Three high-voltage fuses lie side by side under oil above a transformer's core. Please design the board that carries them; 300 a year.

From the board's centre, with x along the fuses:
- The fuses lie at y = −90, 0 and +90 mm and weigh 1.7 kg each. A sprung clip at each end has a tail with an M8 hole at x = ±196.5 mm; the tail ends at ±208.5.
- Four insulating pillars with M10 threads stand at x = ±200, y = ±120 mm.
- The earthed core lies 47 mm below the pillars' tops.
- Supports for other leads begin at y = 160 mm.

Clips and their bolts are live at 10 kV and must withstand 75 kV impulse, for which bare parts need 30 mm of oil. The clips themselves keep 34 mm between phases. The board is dried in an oven with the windings and then sits in mineral oil of up to 100 °C.

The board is an insulator first: six live clips sit on it, with earthed steel below. I make it from laminated pressboard, which takes up oil and can be dried with the windings. It is sawn to 440 × 300 × 19 mm and drilled in a jig, so that the two clips of each fuse line up.

- **440 mm long.** The clips' tails end 11.5 mm inside the edge and so lie fully supported.
- **300 mm wide.** This leaves 30 mm beyond the pillars' centres, and 10 mm to the supports behind.
- **Four 11 mm and six 9 mm holes.** They clear M10 and M8. The nearest two have 20 mm of board between them.
- **Room below.** Of the 47 mm over the core, 30 must stay free, so a clip's bolt may stand out 17 mm under the board.

The fuses weigh 3 × 1.7 = 5.1 kg in all, and their clips are bolted almost in line with the pillars, so the board needs no ribs.

The model, in build123d:

```python
"""Fuse board."""

from build123d import *

DOWN = (0, 0, -1)
SIDES = (-1, 1)


def row(count, pitch, middle=0):
    return [middle + (i - (count - 1) / 2) * pitch for i in range(count)]


def about(size, middle=0):
    return middle - size / 2, middle + size / 2


CLEAR = {4: 4.5, 5: 5.5, 6: 6.6, 8: 9, 10: 11, 12: 13.5, 20: 21}
TIE_Y = 120
BOARD_X, BOARD_L, BOARD_W, BOARD_T, BOARD_BOLT_X = 100, 440, 300, 19, (-100, 300)
BACKUP_L = 292
BACKUP_CAP_L = 33
BACKUP_Y = row(3, 90)
BACKUP_CLIP_X = (BACKUP_L + BACKUP_CAP_L) / 2
CLIP_BOLT = 34


def block(xs, ys, zs, mode=Mode.ADD):
    with Locations((min(xs), min(ys), min(zs))):
        Box(max(xs) - min(xs), max(ys) - min(ys), max(zs) - min(zs), align=Align.MIN, mode=mode)


def bosses(points, way, d, length, mode=Mode.ADD):
    with Locations(*[Plane(p, z_dir=way) for p in points]):
        Cylinder(d / 2, length, align=(Align.CENTER, Align.CENTER, Align.MIN), mode=mode)


def drill(points, way, d, depth):
    bosses(points, way, d, depth, Mode.SUBTRACT)


with BuildPart() as part:
    block(about(BOARD_L), about(BOARD_W), (-BOARD_T, 0))
    drill([(x - BOARD_X, s * TIE_Y, 0) for x in BOARD_BOLT_X for s in SIDES], DOWN, CLEAR[10], BOARD_T)
    drill([(s * (BACKUP_CLIP_X + CLIP_BOLT), y, 0) for y in BACKUP_Y for s in SIDES], DOWN, CLEAR[8], BOARD_T)

result = part.part
```
